Inside a hollow pendant frame, made of two thin shells that meet at z = 0, something must support two stone tablets from behind. Datum: frame centre, x across, y up.

1. The tablets are 14 x 21.4 mm with 1.1 mm corners. Their backs lie at z = +1.4 and -1.4.
2. The shells' window is 13.2 x 20.6 mm with 0.7 mm corners. Nothing may show inside it.
3. Each shell has an inner shoulder at z = ±1.45, from 1.0 to 1.6 mm outside the window's line. The side walls begin there.
4. Pressing one stone home must load the far shell's shoulder, not the other stone.
5. A 1.6 mm tube passes along x, through both sides, and is soldered in.
6. Flux and plating liquid must drain from the hollow border into the window before the stones go in.
7. 20,000 a year.

This is a rectangle of flat brass wire standing on edge, 2.8 mm high so that its two edges are the seats. Piercing it from 2.8 mm plate would waste the whole middle. Wire bent round a former wastes almost nothing.

The wire is 1.4 mm thick. From the window's line outward, that gives each stone a seat 0.4 mm wide and reaches 0.4 mm under the shells' shoulders. With 0.05 mm left there for solder, it can't tilt, and the setting force goes straight through to the far shell. The inside corners have the window's radius of 0.7 mm.

The ends stop 1.5 mm apart at the bottom, and a 1.5 mm hole is drilled opposite, so liquid runs out at one and air enters at the other. Holes of 1.7 mm in the long sides take the tube and leave 0.55 mm of metal above and below. They are drilled together with the shells, which keeps them in line.

The model, in CadQuery:

```python
"""Liner."""

import cadquery as cq

WINDOW_W, WINDOW_H, WINDOW_R = 13.2, 20.6, 0.7
LINER_T, LINER_H = 1.4, 2.8  # from the window's line to 0.4 mm under the shells' shoulders
DRAIN = 1.5  # the gap between its ends, and a hole opposite: the hollow border rinses through them
BUSH_D = 1.7
ARM_X = 9.4  # half the tube's length

# A frame of flat wire: it lies between the shoulders of both shells
window = cq.Workplane("XY").box(WINDOW_W, WINDOW_H, 2 * LINER_H).edges("|Z").fillet(WINDOW_R)
gap = cq.Workplane("XY", origin=(0, -(WINDOW_H + LINER_T) / 2, 0)).box(DRAIN, 3 * LINER_T, 2 * LINER_H)
bush = cq.Workplane("YZ").circle(BUSH_D / 2).extrude(ARM_X, both=True)
drain = cq.Workplane("XZ", origin=(0, WINDOW_H / 2, 0)).circle(DRAIN / 2).extrude(1.5 * LINER_T, both=True)

liner = (
    cq.Workplane("XY")
    .box(WINDOW_W + 2 * LINER_T, WINDOW_H + 2 * LINER_T, LINER_H)
    .edges("|Z")
    .fillet(WINDOW_R + LINER_T)
    .cut(window)
    .cut(gap)
    .cut(bush)
    .cut(drain)
)

result = liner
```
